- Carries a small robot arm on a tool cart. Sizes count from the centre of the face on which the arm stands.
- Arm's foot: 116 mm wide, held by four M6 screws on an 82 mm square. They reach 11 mm below the foot.
- Two 3 mm dowels, at 51 mm either side of the centre on one middle line, must stand 4 mm up into the foot.
- Cart: four M8 bolts come from below on a 50 mm square.
- Room on the cart: 160 mm square.
- Load: 12 kg of arm, and a tipping moment of up to 90 N m in any direction.
- Splashes of coolant; people lean on the cart.
- 1,000 a year.

The plate passes the tipping moment from the outer screws to the inner bolts. An M6 screw pulls with 90 / (2 × 0.082) = 550 N and an M8 bolt with 90 / (2 × 0.05) = 900 N; when the arm tips over a corner, each pulls 1.4 times as much.

Thread length sets the thickness. The M6 screws reach in 11 mm, so 12 mm of 6061 takes them whole, and nothing stands out underneath. Between the two rows, 16 mm apart, the plate sees at most 2 × 550 × 16 = 17,600 N mm. Over 126 × 12² / 6 = 3,024 mm³ that is 6 MPa.

At 142 mm square it leaves 13 mm round the foot and stays inside the room. Corners are rounded to 5 mm and the upper edge has a 0.5 mm chamfer, for people's hands. All threads go right through. The dowel holes are 2.98 mm, a press fit. It is milled from plate, tapped and reamed; 6061 stands splashes of coolant.

The part in FreeCAD (millimetres):

```python
"""Mounting plate."""

import FreeCAD as App
import Part
from FreeCAD import Vector

LEAD_IN = 0.5
DOWEL = 3
PRESS = 0.02


def both_sides(*points):
    return tuple((x, side * y) for x, y in points for side in ((1, -1) if y else (1,)))


FOOT_BOLTS = 82
FOOT_DOWELS = ((0, 51), (0, -51))
PLATE, PLATE_THICK, PLATE_CORNER, CART_BOLTS = 142, 12, 5, 50  # the cart's bolts come from below


def rods(points, diameter, z0, z1):
    return [Part.makeCylinder(diameter / 2, abs(z1 - z0), Vector(x, y, min(z0, z1))) for x, y in points]


FOOT_BOLT_POINTS = both_sides((FOOT_BOLTS / 2, FOOT_BOLTS / 2), (-FOOT_BOLTS / 2, FOOT_BOLTS / 2))
CART_BOLT_POINTS = both_sides((CART_BOLTS / 2, CART_BOLTS / 2), (-CART_BOLTS / 2, CART_BOLTS / 2))

plate = Part.makeBox(PLATE, PLATE, PLATE_THICK, Vector(-PLATE / 2, -PLATE / 2, -PLATE_THICK))
upright_edges = [e for e in plate.Edges if abs(e.CenterOfMass.z + PLATE_THICK / 2) < 0.01]
plate = plate.makeFillet(PLATE_CORNER, upright_edges)
top_edges = [e for e in plate.Edges if abs(e.CenterOfMass.z) < 0.01]
plate = plate.makeChamfer(LEAD_IN, top_edges)
for points, diameter in ((FOOT_BOLT_POINTS, 6), (CART_BOLT_POINTS, 8), (FOOT_DOWELS, DOWEL - PRESS)):
    plate = plate.cut(rods(points, diameter, 0, -PLATE_THICK))

result = plate
Part.show(result)
```
